- Sits inside a track roller, round its fixed axle, between the inner rings of the two bearings.
- The axle is 12 mm. The bearings are 6001 (12 x 28 x 8), with their outer faces 82 mm apart, flush with the roller's ends.
- An M6 screw in the axle's end clamps both inner rings through this part, with up to 6 kN. None of that may reach the balls.
- The inner rings' faces are about 17 mm across.
- The roller turns round it with a 21 mm bore.
- Sealed from most of the water by the bearings.
- 16 in each robot, 960 a year.

Its length does the work: 82 - 2 x 8 = 66 mm, so the screw's force passes from ring to ring and the balls stay free.

Drawn 6061-T6 tube of 16 x 13 mm suits the rest. Sixteen millimetres bears on the inner rings alone, inside their 17 mm faces, and leaves 2.5 mm to the turning roller. The 13 mm bore slides over the axle with half a millimetre all round, so it needs no machining. At the chamfered ends 54 mm2 remains, and 6 kN gives 112 MPa, well under the alloy's yield.

Starting from tube means only facing, a 0.3 mm chamfer and parting off. Boring 66 mm deep from solid bar would take far longer on 960 pieces. The ends are faced because they must be square, or they would tilt the bearings.

CAD program (build123d, mm):

```python
"""Roller tube. Keeps the inner rings of a roller's bearings apart"""

from build123d import *

BEARING = {"6001": (12, 28, 8), "6004": (20, 42, 12), "6005": (25, 47, 12)}  # bore, outside, width
ROLLER_L = 82
AXLE_D = 16  # the axle's thick part, beside the roller; inside the roller it is 12
ROLLER_TUBE_BORE = 13


def section(*corners):
    """Half the section of a round piece about z, through corners (diameter, z) or (diameter, z, chamfer)."""
    with BuildSketch(Plane.XZ) as face:
        Polygon(*[(c[0] / 2, c[1]) for c in corners], align=None)
        for d, z, size in (c for c in corners if len(c) == 3):
            chamfer(face.vertices().sort_by_distance((d / 2, z, 0))[0], size)
    return face.sketch


bore = ROLLER_TUBE_BORE
outside = AXLE_D
length = ROLLER_L - 2 * BEARING["6001"][2]

with BuildPart() as ring:
    revolve(section((bore, 0), (outside, 0, 0.3), (outside, length, 0.3), (bore, length)), Axis.Z)

result = ring.part
```
